We want a disc that lies round the foot of a suction pool cleaner, holds it to the floor by the low pressure beneath, and still lets it slide forward in small steps.

Heights are from the floor. The disc turns on a neck 100 mm across. Below it is a flange of 118 mm whose top is at 7.5 mm; above it, stops end at 11.7 mm and reach out to a radius of 63 mm. It must go on over the flange by hand and come off again. The body overhead leaves 26 mm of height out to a radius of 80 mm, and 38 mm beyond it.

It must cover a track of at least 330 mm and stay within 480 mm. Floors have curved edges and low ridges, and liners must not be scratched. If the disc seals completely, the cleaner stops, so some water has to get under it. It lives in chlorinated water and sun. Yearly need: 60,000.

A disc that passes a 118 mm flange and then runs on a 100 mm neck must stretch. With a 101 mm hole it stretches by 17%, which TPU stands and a rigid plastic doesn't.

The inner rim is 3.6 mm thick and lies between flange and stops with 0.6 mm to spare. From there the sheet falls to the floor and thins, from about 3.2 mm beside the rim to 2.4 mm at 300 mm across and beyond.

Notches part the edge into 36 teeth on a 372 mm circle. Each bends by itself at a ridge or curve. Each carries a fin that sweeps up to about 31 mm at 420 mm across, so the disc rides on to an obstacle instead of butting against it, and stays below the body.

Six holes of 11 mm and 42 of 5 mm, about 1,400 mm² in all, feed the water under the sheet.

It is injection moulded in two halves that part along the lower edge of the fins. The melt enters all round the centre hole through a film, which is cut out afterwards.

CAD program (build123d, mm):

```python
"""Disc."""

import math
from build123d import *

DISC_D = 420
CORE_DRAFT = 0.6
SOLE_R = 59
SOLE_H = 7.5
NECK_R = 50
TRACK_PLAY, BOSS_T = 0.2, 3.6
HOLE_R, BOSS_R, BOSS_STEP = NECK_R + 0.5, 65, 1.4
BOSS_Z0 = SOLE_H + TRACK_PLAY
BOSS_Z1 = BOSS_Z0 + BOSS_T
SHEET_T, FLAT_R, CROWN_R = 2.4, 138, 150  # within these radii its underside and its top rise to the boss
FINS, NOTCH_R, NOTCH_ROUND, TOOTH_R, TOOTH_TIP_W = 36, 159.5, 3.5, 186, 5.5
FIN_ROOT_R, FIN_TIP_Z, FIN_TIP_ROUND, FIN_BELLY = 154, 28, 3.5, 70
FIN_T, FIN_DRAFT, FIN_BLEND, FIN_BLEND_R = 3.4, 1.2, 3, 170.5  # the blend fades out between FIN_BLEND_R and the tooth's tip
HOLE_GROUPS, BIG_HOLE_D, BIG_HOLE_R, SMALL_HOLE_D, HOLE_SPREAD = 6, 11, 77, 5, 16
HOLE_ROWS, LAST_HOLE_R = [(86, 91), (109, 114)], 132  # radius of a row's middle hole and of its outer two


def slope(length, angle=CORE_DRAFT):
    return length * math.tan(math.radians(angle))


def outline(corners, plane=Plane.XY):
    """A face through corners (u, v) or (u, v, radius)."""
    if sum(a[0] * b[1] - a[1] * b[0] for a, b in zip(corners, corners[1:] + corners[:1])) < 0:
        corners = corners[::-1]
    with BuildSketch() as sketch:
        Polygon(*[c[:2] for c in corners], align=None)
        for u, v, radius in (c for c in corners if len(c) > 2 and c[2]):
            fillet(sketch.vertices().sort_by_distance((u, v, 0))[0], radius)
    return plane * sketch.face()


def fin_edge(inward=0):
    """The lower edge of a fin, from its tooth to its tip: radius, z."""
    return [(TOOTH_R - 1 - inward, 0.2 + inward), (DISC_D / 2 - 0.5 - inward, FIN_TIP_Z - 2 + inward / 2)]


def fin():
    """One upswept fin: a blade that blends into its tooth."""
    heel, tip = fin_edge()
    crest = (DISC_D / 2 - FIN_TIP_ROUND - 1.5, FIN_TIP_Z + FIN_TIP_ROUND - 0.3)
    top, knee = FIN_TIP_Z + 2 * FIN_TIP_ROUND, SHEET_T + 2 * FIN_BLEND
    edge = FIN_T / 2 - slope(top - knee, FIN_DRAFT)
    with BuildPart() as blade:
        for radius, blend in ((FIN_ROOT_R - 1, FIN_BLEND), (FIN_BLEND_R, FIN_BLEND), (TOOTH_R - 1, 0.4), (DISC_D / 2 + 1, 0.4)):
            foot = FIN_T / 2 + blend
            with BuildSketch(Plane.YZ.offset(radius)):
                with BuildLine():
                    for side in (1, -1):
                        flank = Line((side * edge, top), (side * FIN_T / 2, knee))
                        TangentArc(flank @ 1, (side * foot, SHEET_T - 0.3), tangent=flank % 1)
                    Polyline((foot, SHEET_T - 0.3), (foot + 0.1, 0.1), (-foot - 0.1, 0.1), (-foot, SHEET_T - 0.3))
                    Line((edge, top), (-edge, top))
                make_face()
        loft(ruled=True)
        with BuildSketch(Plane.XZ):
            with BuildLine():
                Polyline(crest, (FIN_ROOT_R, SHEET_T - 0.6), (FIN_ROOT_R, heel[1]), heel)
                RadiusArc(heel, tip, -FIN_BELLY)
                ThreePointArc(tip, (DISC_D / 2 - 0.9, FIN_TIP_Z + 2.3), crest)
            make_face()
        extrude(amount=FIN_T + FIN_BLEND, both=True, mode=Mode.INTERSECT)
    return blade.part


pitch = 360 / FINS
holes = [(BIG_HOLE_R, 180 / HOLE_GROUPS, BIG_HOLE_D), (LAST_HOLE_R, 0, SMALL_HOLE_D)]
for middle, outer in HOLE_ROWS:
    holes += [(middle, 0, SMALL_HOLE_D), (outer, HOLE_SPREAD, SMALL_HOLE_D), (outer, -HOLE_SPREAD, SMALL_HOLE_D)]
with BuildPart() as disc:
    with BuildSketch(Plane.XZ):
        with BuildLine():
            boss = Polyline((SOLE_R + 1, BOSS_Z0), (HOLE_R, BOSS_Z0), (HOLE_R + slope(BOSS_T), BOSS_Z1), (BOSS_R, BOSS_Z1), (BOSS_R + 0.4, BOSS_Z1 - BOSS_STEP))
            skirt = Polyline((FLAT_R, 0), (TOOTH_R, 0), (TOOTH_R, SHEET_T), (CROWN_R, SHEET_T))
            for end in (0, 1):
                TangentArc(skirt @ end, boss @ end, tangent=(-1, 0))
        make_face()
    revolve(axis=Axis.Z)
    fillet(disc.edges().group_by(Axis.Z)[-1], 0.6)
    # Notches part the edge into teeth, each with its fin
    mouth = TOOTH_R * math.sin(math.radians(pitch / 2)) - TOOTH_TIP_W / 2
    flare = mouth / (TOOTH_R - NOTCH_R)
    notch = outline([(NOTCH_R, 0, NOTCH_ROUND), (TOOTH_R + 2, -mouth - 2 * flare), (TOOTH_R + 2, mouth + 2 * flare)])
    extrude([Rot(0, 0, pitch * (k + 0.5)) * notch for k in range(FINS)], BOSS_Z1, mode=Mode.SUBTRACT)
    blade = fin()
    with PolarLocations(0, FINS):
        add(blade)
    # Holes that feed the film of water under the disc
    with BuildSketch(Plane.XY.offset(-1)):
        for radius, angle, d in holes:
            with PolarLocations(radius, HOLE_GROUPS, angle):
                Circle(d / 2)
    extrude(amount=BOSS_Z1 + 1, mode=Mode.SUBTRACT)

result = disc.part
```
